One side wall of a felling head's tilt bracket, 100 a year. Measure from the tilt axis, x away from the tree and z up. A 60 mm bearing tube is welded in at (0, 0); a 30 mm cylinder pin sits at (-128, 320) and a 20 mm removable lock pin at (69, 148). The top plate's upper face is at z = 368, and 8 mm skins close the bracket front and back. The front skin follows the shoulder of the frame that tilts below it: from (-156, 200) the shoulder falls at 40° away from the tree, and with the frame upright an 8 mm rubber pad fills the gap. A valve block lies on the outside, its origin at (-57, 254), turned -43°. In its own axes it needs M8 threads at (-4, 6), (-10, 46) and (36, 46), and its cover needs them at (-71, -36), (-71, 36) and (80, 0). Hose fittings up to 22 mm across flats enter the block from behind at x = 29 and -27, y = 22 and -17. The cylinder loads this wall with 35 kN.

Everything here lies in one plane, so the cheek is a single laser-cut plate of S355, about 360 × 430 mm.

Thickness follows from the cylinder pin. At 12 mm, 35 kN on a 30 mm hole gives 97 MPa of bearing pressure, and an M8 thread gets one and a half diameters of depth. That lets block and cover screw straight into the plate.

The hole for the bearing tube is 60.3 mm, enough to slip the tube in before welding. About 16 mm of plate remains beside it at the narrowest place. The cylinder pin's hole is reamed after welding, in line with the opposite wall. The lock pin's hole is 21 mm, so the pin can be drawn by hand.

Two slots, 28 mm wide and 67 mm long, open the way to the valve ports. A 22 mm hexagon measures 25.4 mm over its corners and passes through. Where the skins are folded, the outline is rounded to follow them.

The part in OpenSCAD (millimetres):

```openscad
// Near cheek, laid flat: the origin is on the tilt axis, y is the brief's z, and z runs from the inner face out toward the valve block.

$fn = 96;

WELD_PLAY = 0.3;  // a hub in its laser-cut hole
TOP_Z = 670;
TILT_Z = 302;
CHEEK_T = 12;
SKIN_T = 8;
SKIN_R = 18;
SLOPE = 40;
PAD_T = 8;
SHELL_TOP = 200;
SHELL_KNEE = -156;

// A point over the frame's sloping shoulder, which the bracket's front skin follows.
function on_slope(x, lift = 0) =
    [x, SHELL_TOP - (x - SHELL_KNEE) * tan(SLOPE) + lift / cos(SLOPE)];

CROWN = TOP_Z - TILT_Z;
BACK_PATH = [[92, 70], [92, 226], [-63, CROWN]];
BROW = [-270, CROWN];
CHIN = on_slope(-235, PAD_T);
CHEEK = [
    BROW,
    concat(CHIN, SKIN_R + SKIN_T),
    concat(on_slope(-56, PAD_T), 10),
    [-42, -54, 30],
    [14, -62, 40],
    [56, -24, 40],
    [92, 52, 10],
    concat(BACK_PATH[1], SKIN_R + SKIN_T),
    BACK_PATH[2]
];
ANCHOR = [-128, 320];
ANCHOR_D = 30;
LOCK = [69, 148];
LOCK_D = 20;
VALVE_AT = [-57, 254];
VALVE_TURN = -43;
VALVE_L = 110;
CLOSE_X = 29;
OPEN_X = -27;
INLET_Y = 22;
VALVE_SCREWS = [[-4, 6], [-10, 46], [36, 46]];
COVER_SCREWS = [[-71, -36], [-71, 36], [80, 0]];
SIDE_DEPTH = 38;
OUTLET_Y = SIDE_DEPTH - VALVE_L / 2;
TILT_BOSS_D = 60;

function xy(corner) = [corner[0], corner[1]];
function unit(v) = v / norm(v);

// The points of an arc of radius r, tangent to both sides of the corner at p.
function rounded(before, p, after, r) =
    let (
        u = unit(before - p),
        v = unit(after - p),
        half = acos(u * v) / 2,
        centre = p + unit(u + v) * r / sin(half),
        spoke = p + u * r / tan(half) - centre,
        start = atan2(spoke[1], spoke[0]),
        turn = atan2(cross(-u, v), -u * v),
        steps = ceil($fn * abs(turn) / 360)
    )
    [for (i = [0 : steps])
        let (a = start + turn * i / steps)
        centre + r * [cos(a), sin(a)]];

// A polygon; a third number rounds that corner.
module outline(corners) {
    n = len(corners);
    polygon([
        for (i = [0 : n - 1])
            let (corner = corners[i])
            each len(corner) == 3
                ? rounded(xy(corners[(i + n - 1) % n]), xy(corner),
                          xy(corners[(i + 1) % n]), corner[2])
                : [corner]
    ]);
}

module discs(centres, d) {
    for (centre = centres)
        translate(centre) circle(d = d);
}

module valve_holes() {
    discs(concat(VALVE_SCREWS, COVER_SCREWS), 8);
    for (x = [CLOSE_X, OPEN_X])  // for the block's fittings
        hull() discs([[x, INLET_Y], [x, OUTLET_Y]], 28);
}

module cheek_outline() {
    difference() {
        outline(CHEEK);
        discs([[0, 0]], TILT_BOSS_D + WELD_PLAY);
        discs([ANCHOR], ANCHOR_D);
        discs([LOCK], LOCK_D + 1);
        translate(VALVE_AT) rotate(VALVE_TURN) valve_holes();
    }
}

linear_extrude(height = CHEEK_T) cheek_outline();
```
